This housing holds the elbow drive of a cooking robot and joins it to the upper arm. 300 a year, wiped wet, IP54.

Datum: the drive's axis and its flange's front face. The drive enters from the front: flange 154 x 7 mm, then a 136 mm body with an O-ring 22 mm behind the datum; parts behind reach 135 mm. A 160 mm ring clamps the flange and reaches round it to 1.5 mm behind the datum. Sixteen M5 screws and a 3 mm pin lie on a 146 mm circle.

The upper arm's spigot, 136 mm by 23.7 long with a 150 mm shoulder and an O-ring at its tip, points at the axis 110 mm behind the datum. Its shoulder is 112 mm from the axis. It has twelve radial M6 threads 12 mm from the shoulder, and a 4 mm pin 5 mm from it, on the rear side.

A 136 mm cap closes the rear on a 2 mm foam gasket, centred 204 mm back and 4 mm away from the arm, tilted 15° away from it. Three M3 screws, 123 mm circle, pass through pilots on the cap, 5.6 mm across, which enter the housing by 1.5 mm.

A cooling plate needs two M4 threads 31 mm apart, their midpoint 46 mm off axis, facing rearward at 190.3 mm, 262° round from the arm, anticlockwise seen from the front.

Peak torque: 841 N m.

Two hollow bodies meet at right angles here, with an undercut room inside. I sand cast it in A356 round one core, then mill the three openings and the cooling seats and paint it.

The barrel is 160 mm across at the front and tapers to the 136 mm cap. Its general wall is 6.5 mm. Only the first 26 mm or so thickens inward to the 136 mm bore, which gives the M5 screws 13 mm of thread and centres the drive. Behind that the room opens to about 147 mm and clears the 135 mm parts.

The neck's socket has a 7 mm wall, countersunk for the M6 screws and notched for the pin. The drive's 841 N m bends it. With all twelve countersinks counted as cut right through, the stress is about 12 MPa, so casting and threads set the walls, not strength.

Two lugs grow in from the wall for the cooling plate, and carry its heat to the outside skin.

The part in build123d (millimetres):

```python
"""Upper arm housing."""

import functools
import math
from collections import namedtuple
from dataclasses import dataclass
from build123d import *

PLAY = 0.04
PRESS = 0.02
LEAD = 0.5
STOCK = 2.5  # what a casting carries on a machined bore
OVER = 4  # and beyond a machined end
PITCH = {2: 0.4, 2.5: 0.45, 3: 0.5, 4: 0.7, 5: 0.8, 6: 1, 8: 1.25, 10: 1.5, 12: 1.75, 14: 2}
CLEAR = {2: 2.4, 2.5: 2.9, 3: 3.4, 4: 4.5, 5: 5.5, 6: 6.6, 8: 9, 10: 11, 12: 13.5, 14: 15.5}
DRILL_POINT = 118
Ring = namedtuple("Ring", "bore outer width")
Bolts = namedtuple("Bolts", "count d length circle")
Holes = namedtuple("Holes", "places d depth tap thread bore bore_depth sink ream blind pitch", defaults=(0, 0, 0, 0, 0, False, False, 0))
Coupling = namedtuple("Coupling", "skin spigot lap count d length pin band")
BAND = 1.5
C160 = Coupling(160, 144, 20, 12, 6, 16, 5, BAND)
C150 = Coupling(150, 136, 24, 12, 6, 20, 4, 0)
SEAM_GAP, SOCKET_FLOOR = 1, 4
OUTWARD = 0
BACKWARD = 90
Plug = namedtuple("Plug", "angle radius length width height facing pins", defaults=[(0, 0, 0, 0)])  # power pins: count, pitch, hole, set back
Harness = namedtuple("Harness", "name core bundle amps signals")  # diameters of a core and of the whole; its plugs' rating; thin wires
TRUNK = Harness("large", 4, 8.2, 100, 5)
SPUR = Harness("small", 2.6, 5.4, 25, 5)
Board = namedtuple("Board", "name family d hole posts outer inner phase motor_amps plugs fuse", defaults=[0])  # inner: the harness in the tube
LARGE = Board("large", "large", 96, 26, 86, TRUNK, TRUNK, 3.6, 80, {
    "Inner harness": Plug(-33, 28, 12, 22, 12, BACKWARD, (2, 10, 4, 0)), "Outer harness": Plug(27, 31, 22, 22, 11, OUTWARD, (2, 10, 4, 0)),
    "Motor": Plug(262, 36, 20, 24, 9, OUTWARD, (3, 7.5, 3.5, 4)),
    "Brake": Plug(222, 42, 8, 7, 3, OUTWARD), "Motor encoder": Plug(112, 42, 8, 7, 3, OUTWARD), "Output encoder": Plug(128, 42, 8, 7, 3, OUTWARD),
    "Torque": Plug(147, 19, 5, 7, 5, BACKWARD), "Cap": Plug(90, 19, 5, 7, 5, BACKWARD)})
SMALL = Board("small", "small", 60, 14, 47, SPUR, SPUR, 1.8, 25, {
    "Inner harness": Plug(-30, 20, 8, 11, 8, BACKWARD, (2, 5.5, 1.9, -1)), "Outer harness": Plug(28, 19, 15, 11, 7, OUTWARD, (2, 5.5, 1.9, 0)),
    "Motor": Plug(262, 21, 14, 14, 5, OUTWARD, (3, 5.7, 1.4, 3.5)),
    "Brake": Plug(210, 25, 8, 7, 3, OUTWARD), "Motor encoder": Plug(107, 25, 8, 7, 3, OUTWARD), "Output encoder": Plug(133, 25, 8, 7, 3, OUTWARD),
    "Torque": Plug(150, 13.5, 5, 7, 5, BACKWARD), "Cap": Plug(90, 13.5, 5, 7, 5, BACKWARD)})
BRANCH = LARGE._replace(name="elbow", inner=SPUR, fuse=25, plugs=LARGE.plugs | {"Inner harness": SMALL.plugs["Inner harness"]._replace(radius=27)})
SIGNAL_D = 1.6
LEAD_GAP = 0.4
LEAD_INSET = 2
HEAT_PLATE = (32, 44, 5)
GAP_PAD = (25, 40, 2.5)
PAD_SQUEEZE = 0.3
HEAT_SCREWS, HEAT_SCREW_RADIUS, HEAT_LUG, HEAT_SEAT = Bolts(2, 4, 12, 31), 46, (13, 14), 16  # lug: width, height; width of its milled seat
LOW_POST = 8
HIGH_POST = 15
BRACKET_T = 3
HEAD_SIZE = (9, 16, 3.5)
CODE_GAP = 0.5


@dataclass(frozen=True, eq=False)
class Size:
    size: int  # strain wave set
    ratio: int
    rated: int  # continuous at the joint: at most motor x ratio x 0.75, and within the gear set's limit for average torque
    peak: int  # the gear set's limit for repeated peaks
    average: int  # its limit for average torque
    coupling: Coupling
    board: Board
    case: float  # gear case, which pilots in the housing; all behind it is 1 smaller or more
    flange: tuple  # its flange: diameter, thickness
    ring: float  # seam ring's thickness
    ring_screws: Bolts
    main: Ring  # crossed roller bearing
    main_rating: str
    main_seal: Ring
    shoulder: float  # the torque sensor's shoulder behind that bearing
    slots: tuple  # between the sensor's spokes: mean diameter, width, spoke
    web: float
    flange_screws: Bolts
    cup: Ring  # flexspline
    boss: Ring
    cup_screws: Bolts
    spline: Ring  # circular spline, bore = its pilots
    spline_screws: Bolts
    stack_pin: tuple  # clocks the motor to the gear case: diameter, length
    plate: float  # bearing flange and motor case flange, each
    bearing: Ring
    bearing_name: str
    spring: tuple  # wave washer: waves, thickness, newtons as fitted
    snap: tuple  # snap rings on the motor shaft: thickness, radial width, depth of the groove
    hub_seat: float  # under wave generator and brake hub
    seal: Ring
    stator: Ring
    rotor: Ring
    motor: str
    motor_case: float
    wire_room: float
    shaft_bore: float
    tube: tuple  # bore, outside
    tube_press: float  # on its seat in the output flange, which grows more than the tube as the joint warms
    tube_seal: Ring  # in the motor shaft's rear end: keeps grease from encoders and brake
    tube_bearing: Ring  # flanged, in the encoder bracket: centres the output's code ring
    brake: Ring
    brake_torque: float
    brake_screws: Bolts
    code_ring: float
    grams: dict

    rim = property(lambda m: m.ring + SEAM_GAP)
    race = property(lambda m: (m.main.bore + m.main.outer) / 2)
    retainer = property(lambda m: m.bearing.outer + 2 * RETAINER_RIM)
    tube_seat = property(lambda m: m.tube[1] - 1)
    journal = property(lambda m: m.bearing.bore + PRESS / 2)
    lead_radius = property(lambda m: (m.board.inner.bundle + SIGNAL_D) / 2 + LEAD_GAP)
    gauge_lead = property(lambda m: m.slots[0] / 2 - LEAD_INSET)
    phase_radius = property(lambda m: m.stator.outer / 2 - 1 - 1.5 * m.board.phase)
    z_cup = property(lambda m: -m.main.width - m.shoulder)
    z_plate = property(lambda m: m.z_cup - m.cup.width)
    z_spline = property(lambda m: m.z_plate + m.spline.width)
    z_case = property(lambda m: m.z_plate - m.plate)
    z_retainer = property(lambda m: m.z_plate - SEAL_DEPTH - m.seal.width - BEARING_LIP)
    z_front = property(lambda m: m.z_retainer - m.bearing.width)
    z_stator = property(lambda m: m.z_front - FLANGE_LIP - WINDING_GAP)
    z_rotor = property(lambda m: m.z_stator - (m.stator.width - m.rotor.width) / 2)
    z_rear = property(lambda m: m.z_stator - m.stator.width - m.wire_room)
    z_brake = property(lambda m: m.z_rear - m.bearing.width - SPRING_GAP - BEARING_LIP)
    z_posts = property(lambda m: m.z_brake - m.brake.width)
    z_bracket = property(lambda m: m.z_posts - LOW_POST)
    z_shaft_end = property(lambda m: m.z_bracket + HEAD_SIZE[2] + CODE_GAP)
    z_code = property(lambda m: m.z_bracket - BRACKET_T - HEAD_SIZE[2] - CODE_GAP)
    z_board = property(lambda m: m.z_bracket - BRACKET_T - HIGH_POST)
    z_heat = property(lambda m: m.z_board + GAP_PAD[2] - PAD_SQUEEZE + HEAT_PLATE[2])
    z_floor = property(lambda m: m.rim + m.web)
    head_radius = property(lambda m: m.code_ring / 2 - 2)


SEAL_DEPTH = 2.5
WINDING_GAP = 1.5
BEARING_LIP = 2
FLANGE_LIP = 1.5
RETAINER_RIM = 7
CASE_PIN = 3
CASE_PIN_SUNK = 5
SKIRT_GAP = 1.7
SPRING_GAP = 1
S40 = Size(40, 160, 382, 841, 586, C160, BRANCH, case=136, flange=(154, 7), ring=10, ring_screws=Bolts(16, 5, 20, 146),
           main=Ring(90, 130, 16), main_seal=Ring(105, 120, 7), shoulder=4, slots=(68, 4, 11), web=6, flange_screws=Bolts(16, 5, 30, 81),
           cup=Ring(100, 102, 51), boss=Ring(32, 64, 6), cup_screws=Bolts(8, 10, 20, 50), spline=Ring(110, 135, 17),
           spline_screws=Bolts(16, 6, 45, 120), stack_pin=(5, 40), plate=9, bearing=Ring(40, 52, 7), bearing_name="6808", seal=Ring(40, 47, 4),
           stator=Ring(61, 94, 42), rotor=Ring(46, 60, 30), motor="3.6 N m, 11 N m peak, 900 W", motor_case=104, wire_room=8, shaft_bore=29,
           tube=(22, 26), tube_seal=Ring(25, 33, 4), tube_bearing=Ring(25, 32, 4), spring=(5, 0.45, 85), snap=(1.5, 2.3, 0.4), hub_seat=38,
           brake=Ring(44, 102, 22), brake_torque=8, brake_screws=Bolts(3, 4, 25, 82),
           tube_press=0.06, code_ring=54, main_rating="C 31 kN, C0 45 kN",
           grams=dict(inner=340, outer=410, cup=235, spline=780, wave=685, stator=720, rotor=230, brake=880, disc=100))
Cap = namedtuple("Cap", "name d height crown")  # crown: diameter of the flat top
CAP_SCREW = Bolts(3, 3, 12, 0)
CAP_INSET = 6.5
CAP_BOSS = (9, 16)
CAP_PILOT = (5.6, 1.5)
CAP136 = Cap("136", 136, 22, 60)
Housing = namedtuple("Housing", "size coupling cap neck_at neck_length wall blend barrel neck")
UPPER = Housing(S40, C150, CAP136, 110, 112, 6.5, 6,
                ((-OVER, 160, 0, 0), (40, 160, 0, 0), (85, 160, 0, 0), (120, 159, 0, 0), (155, 153, -1, 5), (182, 145, -2, 10), (204, 136, -4, 15)),
                ((88, 150, 150, 0), (62, 152, 148, 0), (36, 154, 142, 2), (10, 154, 130, 4)))


def profile(*corners):
    """Half section for a revolve about z, from (diameter, z) or (diameter, z, chamfer)."""
    spots = [Vector(c[0] / 2, c[1]) for c in corners]
    points = []
    for k, (corner, spot) in enumerate(zip(corners, spots)):
        beside = (spots[k - 1], spots[(k + 1) % len(spots)])
        points += [spot + (other - spot).normalized() * corner[2] for other in beside] if len(corner) > 2 else [spot]
    with BuildSketch(Plane.XZ) as half:
        Polygon(*points, align=None)
    return half.sketch


def sleeve(bore, outer, front, back, lead=0):
    edge = (lead,) if lead else ()
    inner = edge if bore else ()
    return profile((bore, front, *inner), (outer, front, *edge), (outer, back, *edge), (bore, back, *inner))


def bolt_circle(bolts, z, back=False, start=None):
    """Places on a bolt circle; each one's z points out of the work."""
    start = 180 / bolts.count if start is None else start
    return [Rot(0, 0, start + k * 360 / bolts.count) * Pos(bolts.circle / 2, 0, z) * Rot(180 * back, 0, 0) for k in range(bolts.count)]


def radial(angles, radius, z):
    return [Rot(0, 0, angle) * Pos(radius, 0, z) * Rot(0, 90, 0) for angle in angles]


def tapped(places, d, thread, through=0):
    core = round(d - PITCH[d] + 0.01, 1)
    return Holes(places, core, through or thread + 3 * PITCH[d], tap=d, thread=through or thread, blind=not through)


def reamed(places, d, depth):
    """A blind hole for a dowel that goes in so deep."""
    return Holes(places, d, depth + 1, ream=True, blind=True)


def hole_shape(h):
    """What one hole takes away, with its mouth at the origin."""
    point = h.d / 2 / math.tan(math.radians(DRILL_POINT / 2)) if h.blind else 0
    wide = h.tap or h.d
    mouth = [(h.bore, 1), (h.bore, -h.bore_depth), (wide, -h.bore_depth)] if h.bore else [(wide, 1)]
    if h.sink:
        mouth = [(h.sink + 4, 2), (wide, (wide - h.sink) / 2)]
    step = [(wide, -h.thread), (h.d, -h.thread)] if h.tap and h.blind else []
    with BuildPart() as shape:
        revolve(profile((0, mouth[0][1]), *mouth, *step, (h.d if h.blind else wide, -h.depth), (0, -h.depth - point)), Axis.Z)
    return shape.part


def drill(sets):
    for h in sets:
        shape = hole_shape(h)
        with Locations(*h.places):
            add(shape, mode=Mode.SUBTRACT)


def revolved(section, place=Location()):
    with BuildPart() as body:
        revolve(section, Axis.Z)
    return place * body.part


def coupling_angles(c):
    return [(k + 0.5) * 360 / c.count for k in range(c.count)]


def coupling_heads(c):
    """The radius of the screw heads' faces."""
    return c.skin / 2 - c.band - 0.5


def coupling_screws(c):
    """A coupling's own frame has the socket's rim at z = 0 and its floor at z = lap."""
    return radial(coupling_angles(c), coupling_heads(c), c.lap / 2)


def socket_holes(c, at=Location()):
    return [Holes([at * p for p in coupling_screws(c)], CLEAR[c.d], (c.skin - c.spigot) / 2 - c.band + 1, sink=2.24 * c.d)]


def socket_cut(c, at=Location()):
    """What is machined from a socket: its end, bore, band seat and the notch for the clocking pin."""
    wide = c.skin + 12
    seat = [(c.skin - 2 * c.band, 0, LEAD), (c.skin - 2 * c.band, c.lap - 1), (wide, c.lap - 1)] if c.band else [(wide, 0)]
    with BuildPart() as cut:
        revolve(profile((0, -10), (0, c.lap), (c.spigot, c.lap), (c.spigot, 0, LEAD), *seat, (wide, -10)), Axis.Z)
        with Locations((c.skin / 2 - 4, 0, 0)):
            Box(16, c.pin + PLAY, 2 * notch_depth(c))
    return at * cut.part


def notch_depth(c):
    return 1.5 * c.pin + 1.5


def row_plane(depth, shift, slant):
    s, c = math.sin(math.radians(slant)), math.cos(math.radians(slant))
    return Plane((shift, 0, -depth), x_dir=(-c, 0, s), z_dir=(-s, 0, -c))


def cap_place(h):
    depth, _, shift, slant = h.barrel[-1]
    return row_plane(depth, shift, slant).location


def socket_place(h):
    return Plane((h.neck_length, 0, -h.neck_at), x_dir=(0, 0, -1), z_dir=(-1, 0, 0)).location


def cap_screws(cap, z):
    return bolt_circle(CAP_SCREW._replace(circle=cap.d - 2 * CAP_INSET), z, start=0)


def barrel(h, wall=0):
    """The barrel with its machining stock; with wall, the room in it, which runs past both ends."""
    (before, wider, *_), (depth, d, shift, slant) = h.barrel[-2:]
    past = OVER + bool(wall)
    with BuildPart() as body:
        for k, (at, size, *lean) in enumerate(h.barrel[:-1]):
            with BuildSketch(row_plane(at if k else -past, *lean)):
                Circle(size / 2 - wall)
        with BuildSketch(row_plane(depth, shift, slant).offset(past)):
            Circle((d - 1.15 * past * (wider - d) / (depth - before)) / 2 - wall)
        loft()
    return body.part


def neck(h, wall=0):
    end = (h.neck_length + OVER + bool(wall), h.coupling.skin, h.coupling.skin, 0)
    with BuildPart() as body:
        for x, along, across, shift in (end, *h.neck):
            with BuildSketch(Plane((x, 0, shift - h.neck_at), x_dir=(0, 0, 1), z_dir=(1, 0, 0))):
                Circle(1)
                scale(by=(along / 2 - wall, across / 2 - wall, 1))
        loft()
    return body.part


@functools.cache
def housing_skin(h):
    with BuildPart() as skin:
        add(barrel(h))
        add(neck(h))
        curved = skin.faces().filter_by(GeomType.PLANE, reverse=True)
        fillet([e for e in curved[0].edges() if e in curved[1].edges()], h.blend)
    return skin.part


def ring_thread(m):
    return 2 * m.ring_screws.d + 3


def ledge_depth(m):
    return m.flange[1] + ring_thread(m) + m.ring_screws.d + 1


def socket_ledge(c, wall, at):
    """The thick end of a cast wall, which the socket is bored from."""
    bore = c.spigot - 2 * SOCKET_FLOOR
    return revolved(profile((bore, -10), (bore, c.lap + 3), (c.skin + 6, c.lap + 3 + 2 * wall), (c.skin + 40, c.lap + 3 + 2 * wall),
                            (c.skin + 40, -10)), at)


def cooled(m):
    return m.board.family == "large"


def under_bridge(m, radius, z):
    """On the motor plug's side of a joint; x points outward and z toward the cap."""
    return Rot(0, 0, m.board.plugs["Motor"].angle) * Pos(radius, 0, z) * Rot(180, 0, 0)


def heat_screws(z):
    return bolt_circle(HEAT_SCREWS, z)


def heat_seat(m):
    return under_bridge(m, HEAT_SCREW_RADIUS, m.z_heat)


def heat_lugs(m):
    """They stand in from the wall; the phase leads run between them."""
    width, height = HEAT_LUG
    with BuildPart() as lugs:
        with BuildSketch(Plane.XY.offset(STOCK)):
            with Locations(*[p.position + (2 * width, 0) for p in heat_screws(0)]):
                SlotCenterToCenter(4 * width, width)
        extrude(amount=-STOCK - height)
        fillet(lugs.edges().group_by(Axis.Z)[0], 3)
    return heat_seat(m) * lugs.part


def lug_holes(m):
    return [tapped([heat_seat(m) * p for p in heat_screws(0)], HEAT_SCREWS.d, 8.5)] if cooled(m) else []


@functools.cache
def housing_room(h):
    """The cored room, less the ledge for the cartridge, the thick end of the neck, the cap's bosses and the heat plate's lugs."""
    m, skin = h.size, h.size.coupling.skin
    bore, deep = m.case - 2 * STOCK, ledge_depth(m)
    d, length = CAP_BOSS
    with BuildPart() as branch:
        add(neck(h, h.wall))
        add(socket_ledge(h.coupling, h.wall, socket_place(h)), mode=Mode.SUBTRACT)
    with BuildPart() as boss:
        with BuildSketch(Plane.XY.offset(10)):
            with Locations((d, 0)):
                SlotCenterToCenter(2 * d, d)
        extrude(amount=-length - 10)
        fillet(boss.edges().group_by(Axis.Z)[0], 3)
    with BuildPart() as room:
        add(barrel(h, h.wall))
        add(branch.part)
        revolve(profile((bore, 10), (bore, -deep), (skin + 2, -deep - 0.6 * (skin - bore) / 2), (skin + 14, -deep + 8), (skin + 14, 10)), Axis.Z,
                mode=Mode.SUBTRACT)
        with Locations(*[cap_place(h) * p for p in cap_screws(h.cap, 0)]):
            add(boss.part, mode=Mode.SUBTRACT)
        if cooled(m):
            add(heat_lugs(m), mode=Mode.SUBTRACT)
    return room.part


def front_holes(m):
    return [tapped(bolt_circle(m.ring_screws, -m.flange[1]), m.ring_screws.d, ring_thread(m)),
            reamed(case_pin(m, -m.flange[1]), CASE_PIN, CASE_PIN_SUNK)]


def case_pin(m, z):
    return bolt_circle(m.ring_screws._replace(count=1), z)


def cap_holes(h):
    return [tapped([cap_place(h) * p for p in cap_screws(h.cap, 0)], CAP_SCREW.d, 10)._replace(bore=CAP_PILOT[0] + 0.2, bore_depth=CAP_PILOT[1])]


h = UPPER

m, wide = h.size, h.size.coupling.skin + 10
recess = m.flange[0] + 1
with BuildPart() as part:
    add(housing_skin(h))
    add(housing_room(h), mode=Mode.SUBTRACT)
    revolve(profile((0, 10), (wide, 10), (wide, -SKIRT_GAP), (recess, -SKIRT_GAP), (recess, -m.flange[1]), (m.case, -m.flange[1], LEAD),
                    (m.case, -ledge_depth(m) - 3), (0, -ledge_depth(m) - 3)), Axis.Z, mode=Mode.SUBTRACT)
    add(socket_cut(h.coupling, socket_place(h)), mode=Mode.SUBTRACT)
    add(revolved(sleeve(0, h.cap.d + 10, 10, 0), cap_place(h)), mode=Mode.SUBTRACT)
    if cooled(m):
        with BuildSketch(Plane(heat_seat(m))):
            SlotCenterToCenter(HEAT_SCREWS.circle, HEAT_SEAT, rotation=90)
        extrude(amount=STOCK + 1, mode=Mode.SUBTRACT)
    drill(front_holes(m) + socket_holes(h.coupling, socket_place(h)) + cap_holes(h) + lug_holes(m))

result = part.part
```
